We need the ear by which a link tilts a loader's bucket; two of them stand side by side and hold one 90 mm pin. With the bucket's floor level, take the bucket's own pivot as datum, x toward the machine and z up. The link's pin is at x 103, z 366, in a boss with a 148 mm spigot. The bucket's 12 mm back stands at x −324 and folds at z 707, on a 52 mm outside radius, into a roof that rises forward at 22°. A box beam on the back has its face at x −200, from z −20 to 640; it comes in lengths that butt against the ears' sides. At breakout each ear is pulled with 437 kN, away from the bucket and 21° down. 300 a year go into machines.

The pull tries to tear the ear off a thin plate, so the seam should be long and centred on the force. The ear meets the back from z −35 up to the fold, 742 mm, with its middle only 30 mm below the pin. The straight pull then makes about 18 MPa in the ear's root, and the downward part adds about 24 by bending. The 30 mm add another 4.

A seam that stopped at the fold would end where the sheet is bent. So the ear follows the 52 mm radius and runs on for 300 mm over the roof.

It is plasma-cut from 30 mm S355. Round the pin the radius is 120 mm and the hole 151 mm, wide enough to set the boss true before welding. The 44 mm rim sees 437 kN / (2 × 44.5 × 30) = 164 MPa, the highest stress in the piece. Below the pin the ear stands 15 mm past the box beam, as a ledge for its welds.

The model, in build123d:

```python
"""Link ear, drawn flat about its middle plane. The origin is the bucket's pivot, x points toward the machine, and y is the brief's z."""

import math
from build123d import *

ROLLBACK = 46
BUCKET_PIN = (-3130, 520)
LINK_PIN = (-2795, 700)
BOSS_D = 160
SHOULDER = 6
WELD_GAP = 1.5
SHELL_T = 12
FLOOR_Y, FLOOR_BACK, POCKET_X, SPILL_Y, SHELL_R = -500, -850, -330, 950, 46
SHELL_START, SHELL_END = [(FLOOR_BACK, FLOOR_Y), (-760, FLOOR_Y, 600)], [(-700, 850, SHELL_R), (-820, SPILL_Y, SHELL_R), (-1030, SPILL_Y)]
POCKET = [*SHELL_START, (POCKET_X, -420, SHELL_R), (POCKET_X, 703, SHELL_R), *SHELL_END]
POCKET_BACK = POCKET_X + SHELL_T / 2
TORQUE_X = -200
TORQUE_Z = (-20, 640)
EAR_TOP, EAR_REACH = 740, 300
TOWER_T = 30


def trace(corners, closed=True):
    """Lines and arcs through corners: (x, y), (x, y, fillet radius), or (centre, radius) to pass round that circle counter-clockwise."""
    hubs = [(Vector(*c[0]), c[1]) if isinstance(c[0], tuple) else (Vector(*c[:2]), 0) for c in corners]
    runs, edges = [], []
    for (a, ra), (b, rb) in zip(hubs, hubs[1:] + hubs[:closed]):
        way = (b - a).normalized().rotate(Axis.Z, math.degrees(math.asin((ra - rb) / (b - a).length)))
        right = Vector(way.Y, -way.X)
        runs.append([a + right * ra, b + right * rb, way])
    for k in range(not closed, len(runs)):
        before, after = runs[k - 1], runs[k]
        if len(corners[k]) == 3:
            back = corners[k][2] * math.tan(math.radians(before[2].get_angle(after[2])) / 2)
            before[1], after[0] = before[1] - before[2] * back, after[0] + after[2] * back
    for k, (start, end, way) in enumerate(runs):
        edges.append(Edge.make_line(start, end))
        if (closed or k < len(runs) - 1) and (runs[(k + 1) % len(runs)][0] - end).length > 1e-6:
            edges.append(Edge.make_tangent_arc(end, way, runs[(k + 1) % len(runs)][0]))
    return Wire(edges)


def outline(corners, plane=Plane.XY):
    """The face within those corners."""
    face = Face(trace(corners))
    return plane.from_local_coords(face if face.normal_at().Z > 0 else -face)


def offset_line(line, by):
    """The corners of an open line, moved to its left."""
    points = [Vector(*c[:2]) for c in line]
    lefts = [(b - a).normalized().rotate(Axis.Z, 90) for a, b in zip(points, points[1:])]
    moved = []
    for corner, point, a, b in zip(line, points, lefts[:1] + lefts, lefts + lefts[-1:]):
        spot = point + (a + b) * (by / (1 + a.dot(b)))
        moved.append((spot.X, spot.Y, *(r - by * math.copysign(1, a.cross(b).Z) for r in corner[2:])))
    return moved


def boss_hole(outside):
    """The radius of the cut hole for that boss."""
    return outside / 2 - SHOULDER + WELD_GAP


def aim(a, b):
    """At a, with x toward b."""
    return Pos(*a[:2]) * Rot(0, 0, math.degrees(math.atan2(b[1] - a[1], b[0] - a[0])))


def spun(point, angle, about=(0, 0)):
    spot = (Vector(*point) - Vector(*about)).rotate(Axis.Z, angle)
    return spot.X, spot.Y


LINK_EAR = spun(LINK_PIN, ROLLBACK, BUCKET_PIN)

with BuildPart() as part:
    low, (fold, brow) = TORQUE_Z[0] - 15, offset_line(POCKET, -SHELL_T / 2)[3:5]
    toe = (aim(fold, brow) * Pos(EAR_REACH, 0)).position
    extrude(outline([(POCKET_BACK, low), (TORQUE_X + 15, low, 20), (LINK_EAR, 120), (TORQUE_X, EAR_TOP, 100), (toe.X, toe.Y + 10), (toe.X, toe.Y), fold]),
            TOWER_T / 2, both=True)
    with Locations(LINK_EAR):
        Hole(boss_hole(BOSS_D))

result = part.part
```
